Floor and long sides are wanted for the tank of a laboratory bath. It holds water or water and glycol at -20 to 100 °C. Positions are from the middle of the floor's underside, y to the front.

- It must hold 8 L at a depth of at least 110 mm.
- Flat end plates close it at y = -180 and +180 mm, liquid-tight.
- A steel deck closes the top, its underside 157.5 mm up. The deck has an opening 162 mm wide, and the sides must not show in it.
- Two legs of a cooling coil, 8 mm stainless tube, pass the floor at (±67, +26) and are sealed there.
- A drain socket with an 8 mm bore joins the floor from below at (-55, +168).
- The frame round the tank is 222 mm wide inside, and at least 20 mm on each side is for insulation.
- Brimful, the liquid presses on the floor with 1.6 kPa.
- We build 1,500 baths a year.

Stainless 304 stands hot water and glycol and welds well to coil, socket, ends and deck. The shell is 1 mm sheet, laser-cut and bent into a U. Folding the two long bottom corners saves 2 x 360 = 720 mm of weld below the liquid, so only the ends, the top edge and the holes in the floor are left to seal.

Inside it is 170 mm wide and 360 long, and 8 L stands 8,000,000 / (170 x 360) = 131 mm deep. The sides lie 4 mm outside the deck's opening on each side, and 25 mm is left for insulation.

1 mm is enough. If the insulation gave no support, a 1 mm wide strip of floor between the sides would see 0.0016 x 170² / 8 / (1² / 6) = 35 MPa.

The coil's holes are 8.1 mm, a close fit that leaves the weld hardly any gap to bridge. The drain's hole is 8 mm like the socket's bore, so no step holds liquid back. The bends have a 4 mm inside radius.

CAD program (CadQuery, mm):

```python
"""Tank shell."""

import cadquery as cq

THIN = 1
THICK = 1.5
DECK_Z = 448
UNDER_DECK = DECK_Z - THICK


def pairs(x, *ys):
    return [(side * x, y) for y in ys for side in (-1, 1)]


TANK_W, TANK_Y, TANK_Z, TANK_R = 172, (66, 426), 289, 4  # outside of the shell, and the inside radius of its bends
DRAIN = (-55, 414)
DRAIN_BORE = 8
COIL_X, LEG_Y = 67, 272
EVAPORATOR_D = 8

length = TANK_Y[1] - TANK_Y[0]
height = UNDER_DECK - TANK_Z

inside = (
    cq.Workplane("XY", origin=(0, 0, THIN))
    .box(TANK_W - 2 * THIN, length, height - THIN, centered=(True, True, False))
    .edges("|Y and <Z")
    .fillet(TANK_R)
)

shell = (
    cq.Workplane("XY")
    .box(TANK_W, length, height, centered=(True, True, False))
    .edges("|Y and <Z")
    .fillet(TANK_R + THIN)
    .cut(inside)
)

# the product's x and y on the floor of the shell
plan = cq.Workplane("XY", origin=(0, -sum(TANK_Y) / 2, 0))
shell = (
    shell.copyWorkplane(plan)
    .pushPoints(pairs(COIL_X, LEG_Y))
    .circle((EVAPORATOR_D + 0.1) / 2)
    .cutBlind(THIN)
    .copyWorkplane(plan)
    .pushPoints([DRAIN])
    .circle(DRAIN_BORE / 2)
    .cutBlind(THIN)
)

result = shell
```
